- Rear half of the shell round a store robot's computers. Shoppers touch it, and it must not feed a fire.
- Datum: the robot's centre, heights from the floor.
- Below: a ring 452 wide that reaches 250 behind the centre. Its ledge is at 254.5, and inside that a step rises to 257, 4.5 in from the ring's outline. The shell laps over the step.
- Above: the head begins at 597, 396 wide, 224 behind.
- Front half: meets it at the centre with a gap of 1.
- Left: a tower 280 long, centred, takes the wall's place.
- Rear middle: a stop button with a 22 mm thread at 345, pressed square to the wall. A signal lamp, centred at 466, must show over about 200 × 100.
- Once the head is off, the shell lifts off upward and to the rear, and its fixings are bonded inside.
- 300 a year.

A shell of this size at 300 a year calls for a cheap form rather than a mould, so it is formed from 3 mm ABS sheet, V0 grade. It comes off its form to the rear, and the sides taper by 1.5° for that.

The foot takes the ring's outline. Its walls then lean in by 4°, to 405 wide at a height of 594, which leaves 3 below the head and brings the shell within about 4 of it on each side.

The lower edge ends at 256.5, 2 above the ledge, and the inner wall stays 1.5 outside the step. The edge laps over the step by only 0.5. The shell can settle and grow without pressing on the ring.

After forming, the lamp's opening is routed, 214 × 105 with corners of 20. The left wall is cut off 140 behind the centre, for the tower. The button's 22.3 hole is drilled square to the leaning wall, so its nut seats flat.

CAD program (CadQuery, mm):

```python
"""Body rear."""

import math
import cadquery as cq

WALL = 3  # formed covers
SEAM = 1  # gap between covers
FAR = 2000  # reach of a through cut
HALF_WIDTH = 226
SIDE_DRAFT = 1.5  # the halves leave their forms front and rear
END_REACH = 250
END_BOW = 8
CORNER = 55
RING_Z = 244
RING_TAPE = (9, 1)
RING_STEP = (4.5, 9.5)
RING_PLAY = 2  # the shells lap over the ring's step, and hang this far above its ledge
BODY_Z, BODY_TOP = RING_Z + RING_TAPE[1] + RING_STEP[1] + RING_PLAY, 594
BODY_LEAN = 4
BODY_TOP_REACH, BODY_TOP_BOW = 226.4, 7
REAR_PANEL_Z, REAR_PANEL = 466, (214, 105, 20)
STOP_Z, STOP_HOLE = 345, 22.3  # IEC 60947-5-1 panel hole
TOWER_HALF = 140


def tan(angle):
    return math.tan(math.radians(angle))


def half_plan(z, inset=0, half=HALF_WIDTH, reach=END_REACH, bow=END_BOW):
    """The rear half of the plan: drafted sides, round corners and a bowed end."""
    reach -= inset
    x, y = half - inset - (reach - bow) * tan(SIDE_DRAFT), reach - bow
    plan = (
        cq.Workplane("XY", origin=(0, 0, z))
        .moveTo(-x, y)
        .lineTo(inset - half, 0)
        .lineTo(half - inset, 0)
        .lineTo(x, y)
        .threePointArc((0, reach), (-x, y))
        .close()
        .val()
    )
    corners = [v for v in plan.Vertices() if v.Center().y > 1]
    return plan.fillet2D(CORNER - min(inset, 25), corners)


BODY_TOP_HALF = HALF_WIDTH - (BODY_TOP - BODY_Z) * tan(BODY_LEAN)


def body_form(wall=0):
    bottom = half_plan(BODY_Z, wall)
    top = half_plan(BODY_TOP, wall, BODY_TOP_HALF, BODY_TOP_REACH, BODY_TOP_BOW)
    return cq.Workplane(obj=cq.Solid.makeLoft([bottom, top], True))


# The stop's seat lies on the middle line of the rear wall, with z along the wall's normal
rise, lean = BODY_TOP - BODY_Z, END_REACH - BODY_TOP_REACH
STOP_SEAT = cq.Plane(
    origin=(0, END_REACH - lean * (STOP_Z - BODY_Z) / rise, STOP_Z),
    xDir=(-1, 0, 0),
    normal=(0, rise, lean),
)

shell = body_form().cut(body_form(WALL))
shell = shell.cut(cq.Workplane("XY").box(FAR, SEAM, FAR))

# the tower stands in the left wall
shell = shell.cut(cq.Workplane("YZ").rect(2 * TOWER_HALF, FAR).extrude(FAR))

width, height, radius = REAR_PANEL
panel = (
    cq.Workplane("XY", origin=(0, 0, REAR_PANEL_Z))
    .box(width, FAR, height, centered=(True, False, True))
    .edges("|Y")
    .fillet(radius)
)
stop = cq.Workplane(STOP_SEAT).circle(STOP_HOLE / 2).extrude(6, both=True)

result = shell.cut(panel).cut(stop)
```
